- Load face of a linear module's carriage. 10 kN down, centred; 8 kN sideways at times.
- Datum: plate centre, underside z 0; x along the stroke.
- Carriage: seat 172.5 x 64 mm; M6 threads at (±20, ±25) and (±80, ±25); 6 mm dowels, a round one at (-20, 0) and a diamond one at (20, 0) that bears only along y, both standing out 6 mm; grease outlets with O-rings at (±29, 0).
- Frame: 145 mm wide, its top 1.5 mm below the plate.
- Fixtures: size 6 T-nuts (DIN 650) in rows at y ±13.5 and ±55; 12 mm centring rings, 2 mm deep, at the centre and 40 mm from it along x and y; 6 mm pins at (±62.5, 36). Size 6 profile nuts at both long sides.
- Grease must also get in from either end (M8 x 1 nipple) and from a fixture at (±60, 0).
- Top at z 30 at most. 1,500 a year.

Four T-slots and two side slots all run along the stroke, so they come free with an extrusion in 6063-T6. It is faced on both sides, because the underside seats on the carriage and the top carries fixtures. The plate is 190 mm long, 145 mm wide like the frame, and 20 mm thick; the T-slots are 11 mm deep and leave 9 mm below.

The eight M6 heads are sunk 7 mm deep in the strips between the slots, so fixtures lie flat. The dowel holes are reamed in one set-up, to a position of 0.02 mm, since two pins must fit both parts.

Grease runs along the centre line, where no slot is in the way. From each end a drilling at z 8 leads to the nearer carriage outlet. The fixture's ports at x ±60 run down into the same drilling and can be plugged with M6 screws. Each T-slot is widened to 8 mm at mid-length.

The part in build123d (millimetres):

```python
"""Top plate."""

from build123d import *

def both(*offsets):
    return sorted(side * offset for offset in offsets for side in (-1, 1))


def grid(xs, ys):
    return [(x, y) for x in xs for y in ys]


PITCH = {4: 0.7, 5: 0.8, 6: 1, 8: 1.25}
CLEAR = {4: 4.5, 5: 5.5, 6: 6.6, 8: 9}
RUN_OUT = 2.5  # pitches of core hole under a blind thread
CORNER = 0.5  # of extruded sections
WIDTH = 145
ORING_DEPTH = 1.2
DUCT_D = 3
RISERS = grid(both(29), [0])
SCREW_Y = 25
PLATE_L, PLATE_T = 190, 20
SLOT_YS = both(13.5, 55)
TOP_SLOT = [(3, 0), (3, 6), (5.5, 6), (5.5, 11)]  # half width, depth: T-slot 6 to DIN 650
SIDE_SLOT = [(3.1, 0), (3.1, 1.5), (5.5, 1.5), (5.5, 3), (3, 5.5)]  # profile slot B6
NECK_SCREWS, END_SCREWS = grid(both(20), both(SCREW_Y)), grid(both(80), both(SCREW_Y))
PLATE_SCREWS = NECK_SCREWS + END_SCREWS
PLATE_BORE_D = 10.5
PLATE_BORE = 7
PLATE_PORTS, PORT_PLUG_THREAD = grid(both(60), [0]), 9
PLATE_DOWELS = grid(both(20), [0])
DOWEL_D = 6
CENTRING, CENTRING_D, CENTRING_H = [(0, 0), *grid(both(40), [0]), *grid([0], both(40))], 12, 2
PIN_HOLES, PIN_HOLE_H = grid(both(62.5), [36]), 10
SLOT_BORE_D = 8  # widens the middle of each slot; nuts slide in from the ends
END_NIPPLE_Z = 8
END_NIPPLE_PITCH = 1
END_NIPPLE_THREAD = 8
END_DUCT_D = 5.5
END_DUCT_L = PLATE_L / 2 - RISERS[1][0]
TOP = (Align.CENTER, Align.CENTER, Align.MAX)


def mirrored(half):
    """A closed outline from its right half."""
    return half + [(-u, v) for u, v in reversed(half)]


def drilled(d, depth):
    """Blind holes with the drill's point, at the current places."""
    Hole(d / 2, depth)
    with Locations((0, 0, -depth)):
        Cone(0, d / 2, 0.3 * d, align=TOP, mode=Mode.SUBTRACT)


def tapped(d, depth, fine=None):
    """Blind threads at the current places."""
    pitch = fine or PITCH[d]
    Hole(d / 2, depth)
    drilled(d - pitch, depth + RUN_OUT * pitch)


def reamed(d, depth):
    """Blind H7 holes at the current places."""
    Hole(d / 2, depth)
    drilled(round(d - 0.2, 1), depth + 1)


def plate_section(stock=0):
    """The extrusion; stock is left on both faces."""
    with BuildSketch() as section:
        with Locations((0, PLATE_T / 2)):
            Rectangle(WIDTH, PLATE_T + 2 * stock)
            with PolarLocations(WIDTH / 2, 2):
                Polygon(*mirrored(SIDE_SLOT), align=None, rotation=90, mode=Mode.SUBTRACT)
        with Locations(*grid(SLOT_YS, [PLATE_T])):
            Polygon(*mirrored(TOP_SLOT), align=None, rotation=180, mode=Mode.SUBTRACT)
            Rectangle(2 * TOP_SLOT[0][0], 2, mode=Mode.SUBTRACT)
        fillet(section.vertices().filter_by_position(Axis.Y, 1, PLATE_T - 1), CORNER)
    return section.sketch


section = Plane.YZ * plate_section()
with BuildPart() as plate:
    extrude(section, PLATE_L / 2, both=True)
    with Locations((0, 0, PLATE_T)):
        with Locations(*PLATE_SCREWS):
            CounterBoreHole(CLEAR[6] / 2, PLATE_BORE_D / 2, PLATE_BORE)
        with Locations(*PLATE_PORTS):  # grease ports for the customer's attachment, plugged
            Hole(PLATE_BORE_D / 2, ORING_DEPTH)
            tapped(6, PORT_PLUG_THREAD)
        with Locations(*PLATE_DOWELS):
            Hole(DOWEL_D / 2)
        with Locations(*CENTRING):  # H7, for centring rings
            Hole(CENTRING_D / 2, CENTRING_H)
        with Locations(*PIN_HOLES):
            reamed(DOWEL_D, PIN_HOLE_H)
        with Locations(*grid([0], SLOT_YS)):
            Hole(SLOT_BORE_D / 2, TOP_SLOT[1][1])
    with PolarLocations(PLATE_L / 2, 2), Locations(Plane.YZ), Locations((0, END_NIPPLE_Z)):
        tapped(8, END_NIPPLE_THREAD, END_NIPPLE_PITCH)
        drilled(END_DUCT_D, END_DUCT_L)
    with Locations(*RISERS):
        Hole(DUCT_D / 2, END_NIPPLE_Z)

result = plate.part
```
